A frame at x 880 mm in a flooded towing model hangs the hull's skin from two rails; one is made a year. With z measured from the shaft line, the skin's inner radius there is 324.8. The lower half is bonded to the frame, and the upper half lifts off.

The rails are aluminium angles, 40 × 40 × 4, welded in place. Their flanges run outward from y ±100 with the top at z 70, and their legs hang down at y ±100 to 104. A 40 × 5 aluminium strap passes along each side at z 0 and is also welded. Two trim weights, 220 × 80 × 15, clamp to the frame at z −255 with M8 bolts at y ±60. When the crane lifts the full hull, about 1.5 kN of water hangs on this frame. Bilge water must pass along the keel.

All the loads lie in one plane, so a flat plate will do. I laser-cut it from 6 mm 6061, which welds to the rails and straps and is anodised with them.

A ring about 40 mm wide follows the skin, joined by a cross beam from z −40 to 66, where the rail flanges rest. The rail slots are the weak section, with 60 mm of depth left. Half the load at a 190 mm lever gives 750 × 190 / (6 × 60² / 6) = 40 MPa, modest even beside a weld. The slots end in a 10 mm radius to avoid a sharp corner there.

Below z −215 the plate stays solid and carries the trim weights through two 9 mm holes. A 10 mm radius notch at the keel passes water. The upper rim is 1 mm smaller, so the removable shell does not bind on it.

CAD program (CadQuery, mm):

```python
"""Mid frame, drawn flat about the shaft line: the sketch's x is the brief's y, its y is the brief's z, and the thickness runs aft from the frame's fore face at x 880. The x that the functions take is the brief's x."""

import math
import cadquery as cq

HULL = [(345, 65), (265, 25), (400, 10), (1330, 2.5), (6700, -2), (5330, -8), (8700, -10.5), (3000, -15), (1580, -27)]
WALL = 4
BOND = 0.2  # glue line: epoxy; solvent cement between shells; elastic polyurethane between skin and skeleton, which the screws back up
STRAP_W, STRAP_T = 40, 5  # butt strap behind the seam
FRAME_T, RING_DEEP, LIMBER_R = 6, 40, 10
CUT_PLAY, COVER_GAP = 0.4, 1  # of what passes a frame; under the upper hull
MID_FRAME_X = 880
RAIL_Y = 100
RAIL_TOP = 70
RAIL_W = 40
RAIL_T = 4
BENCH_Z = RAIL_TOP - RAIL_T
RAIL_SLOT = 20  # round-ended; here it holds only the rail's leg, but in frames further aft servo leads pass beside the leg
MID_BEAM_Z = -40
BALLAST, BALLAST_Z, BALLAST_BOLT_Y = (220, 80, 15), -255, 60
CLEARANCE = {3: 3.4, 4: 4.5, 5: 5.5, 6: 6.6, 8: 9, 10: 11}


def polar(r, angle):
    return r * math.cos(math.radians(angle)), r * math.sin(math.radians(angle))


def arcs():
    """Each arc of the profile: its centre, its radius, and the slope at its end."""
    here, slope = cq.Vector(0, 0), 90
    for r, end in HULL:
        centre = here - cq.Vector(*polar(r, slope + 90))
        yield centre, r, end
        here, slope = centre + cq.Vector(*polar(r, end + 90)), end


def hull_at(x, inset=0):
    """Radius of the hull at x, inset from its outside, and its slope."""
    for centre, r, end in arcs():
        if x <= centre.x + polar(r - inset, end + 90)[0]:
            up = math.sqrt((r - inset) ** 2 - (x - centre.x) ** 2)
            return centre.y + up, (centre.x - x) / up


def strap_line(x, inward):
    """Point of the seam strap, whose edges lie against the inside of the skin."""
    r, slope = hull_at(x + WALL, WALL)
    y = math.sqrt(r * r - STRAP_W ** 2 / 4)
    way = cq.Vector(y, r * slope).normalized()
    return cq.Vector(x + WALL, y) + way.cross(cq.Vector(0, 0, BOND + inward))


def frame_r(x):
    return min(hull_at(x + k, WALL)[0] for k in (0, FRAME_T)) - 0.05


def disc_between(r, low, high):
    """The part of a round plate that lies between two heights."""
    band = cq.Workplane("XY", origin=(0, (low + high) / 2, 0)).rect(1000, high - low).extrude(FRAME_T)
    return cq.Workplane("XY").circle(r).extrude(FRAME_T).intersect(band)


def frame_disc(x):
    """The outline, notched for the seam straps and for water at the keel."""
    r = frame_r(x)
    notch = min(strap_line(x - WALL + k, STRAP_T).y for k in (0, FRAME_T + 1.5)) - 0.1
    return (
        disc_between(r, -500, 0)
        .union(cq.Workplane("XY").circle(r - COVER_GAP).extrude(FRAME_T))
        .pushPoints([(s * (notch + 20), CUT_PLAY / 2 - 0.05) for s in (1, -1)])
        .rect(40, STRAP_W + CUT_PLAY)
        .cutBlind(FRAME_T)
        .pushPoints([(0, -r)])
        .circle(LIMBER_R)
        .cutBlind(FRAME_T)
    )


def frame_plate(x, ring, floor, keel_floor, holes, hole_d, sweep_r=10):
    """A ring with a cross beam that carries the rails. floor: the beam's lower edge; keel_floor: the top of the plate across the keel."""
    r = frame_r(x)
    window = disc_between(r - ring, BENCH_Z, BENCH_Z + 500)
    bilge = disc_between(r - ring, keel_floor, floor).edges("|Z").fillet(sweep_r)
    slot_y = RAIL_Y + RAIL_T + (CUT_PLAY - RAIL_SLOT) / 2
    return (
        frame_disc(x)
        .cut(window)
        .cut(bilge)
        # the slots' upper ends run out into the window
        .pushPoints([(side * slot_y, RAIL_TOP - RAIL_W / 2) for side in (1, -1)])
        .slot2D(RAIL_W + RAIL_SLOT, RAIL_SLOT, 90)
        .cutBlind(FRAME_T)
        .pushPoints(holes)
        .circle(hole_d / 2)
        .cutBlind(FRAME_T)
    )


result = frame_plate(
    MID_FRAME_X,
    RING_DEEP,
    MID_BEAM_Z,
    BALLAST_Z + BALLAST[1] / 2,
    [(s * BALLAST_BOLT_Y, BALLAST_Z) for s in (1, -1)],
    CLEARANCE[8],
)
```
